In the spindle of a collet indexer, a tube screws onto the 5C collet and pulls it rearward into its taper. Distances run forward from the rear face of the cam ring that pulls the tube.
- Collet: external thread 31.45 × 1.27 mm (1.238 in × 20), its rear end at about 105 mm.
- Spindle bore: 35 mm, up to 128 mm.
- A 27 mm bar must pass through.
- Cam ring: 35 mm bore, 51 mm outside, pushing rearward with 5 kN.
- A sliding sleeve round the ring, 56.5 mm bore and 70 mm outside, must be stopped at the ring's rear face.
- A clutch plate turns the tube through a 3.5 mm round dog at 26.5 mm, its tip 15.6 mm from the axis. The tube slides 0.7 mm past it.
- The grip is set by turning the tube by hand.
- Upright, the machine table is 13 mm behind the ring.
- Coolant; 500 a year.

Bar and spindle leave a thin ring of space, so I start with the wall. A 27.5 mm bore passes the 27 mm bar, and an outside of 34.92 mm slides in the 35 mm spindle.

The thread is 20 mm long and ends 120 mm ahead of the cam ring's seat, so the collet can screw in about 15 mm. Behind it, a 4 mm relief gives the threading tool room to stop. The wall there is only 1.56 mm all round, and 5 kN gives 5,000 / 163 mm² = 31 MPa. C45 carries that without hardening.

At the rear, a flange 60 mm across takes the cam ring's push at about 5 MPa. It also covers the edge of the sleeve's 56.5 mm bore, which stops the sleeve, and gives the hand something to turn. It is 10 mm thick and, with a collet clamped, stays 3 mm above the table.

The dog runs in a blind slot, 5.1 mm long, which allows 1.6 mm of sliding and leaves 1.5 mm of wall below it. Flange and tube are turned in one piece.

The part in OpenSCAD (millimetres):

```openscad
// Draw tube. z runs forward from the flange's rear face, so the cam ring's seat is at z = 10.
// TUBE_Z and DRIVE_Z are heights above the table, with the machine upright and a collet clamped.

$fn = 96;
eps = 0.01;

PLAY = 0.04;
PIVOT_Y = 30;
TILT = 7;
THROW = 17;
TUBE_Z = 3;
TUBE_L = 130;
TUBE_D = 35;
TUBE_BORE = 27.5;
KNOB_D = 60;
KNOB_H = 10;
DRAW_THREAD = 31.45;
DRAW_THREAD_L = 20;
DRAW_RELIEF_D = 31.8;
DRAW_RELIEF_W = 4;
GROOVE_PLAY = 0.3;
STROKE = PIVOT_Y * sin(TILT) + PIVOT_Y * sin(THROW - TILT) - GROOVE_PLAY;
BALL_D = 8;
RAMP_ANGLE = 7;
RAMP_L = 4.7;
OVERRUN = 1.3;
ENTRY_ANGLE = 40;
CAM_ANGLE = 25;
BALL_TRAVEL = RAMP_L * tan(RAMP_ANGLE)
    + (STROKE - OVERRUN - RAMP_L - BALL_D / 2 * tan(ENTRY_ANGLE / 2)) * tan(ENTRY_ANGLE);
DRAW = BALL_TRAVEL * tan(CAM_ANGLE);
DRIVE_Z = 39.5;
DRIVE_SLOT_W = 3.6;
DRIVE_SLOT_L = 1.5;
DRIVE_FLOOR = 15.3;

// Half section of a round piece; both outlines are [diameter, height], from the bottom up.
module section(outside, inside) {
    points = concat(outside, [for (i = [len(inside) - 1 : -1 : 0]) inside[i]]);
    polygon([for (p = points) [p[0] / 2, p[1]]]);
}

TUBE_OUTSIDE = [
    [KNOB_D - 2, 0],
    [KNOB_D, 1],
    [KNOB_D, KNOB_H - 0.5],
    [KNOB_D - 1, KNOB_H],
    [TUBE_D - 2 * PLAY, KNOB_H],
    [TUBE_D - 2 * PLAY, TUBE_L - 0.5],
    [TUBE_D - 1, TUBE_L]
];
DRAW_FROM = TUBE_L - DRAW_THREAD_L;
TUBE_INSIDE = [
    [TUBE_BORE + 2, 0],
    [TUBE_BORE, 1],
    [TUBE_BORE, DRAW_FROM - DRAW_RELIEF_W],
    [DRAW_RELIEF_D, DRAW_FROM - DRAW_RELIEF_W],
    [DRAW_RELIEF_D, DRAW_FROM],
    [DRAW_THREAD, DRAW_FROM],
    [DRAW_THREAD, TUBE_L - 0.2],
    [DRAW_THREAD + 0.4, TUBE_L]
];

module drive_slot() {
    depth = TUBE_D / 2 - DRIVE_FLOOR + eps;
    translate([0, DRIVE_FLOOR + depth, DRIVE_Z - TUBE_Z - DRAW / 2])
        rotate([90, 0, 0])
            linear_extrude(depth)
                hull()
                    for (side = [-1, 1])
                        translate([0, side * DRIVE_SLOT_L / 2])
                            circle(d = DRIVE_SLOT_W);
}

module tube() {
    difference() {
        rotate_extrude()
            section(TUBE_OUTSIDE, TUBE_INSIDE);
        drive_slot();
    }
}

tube();
```
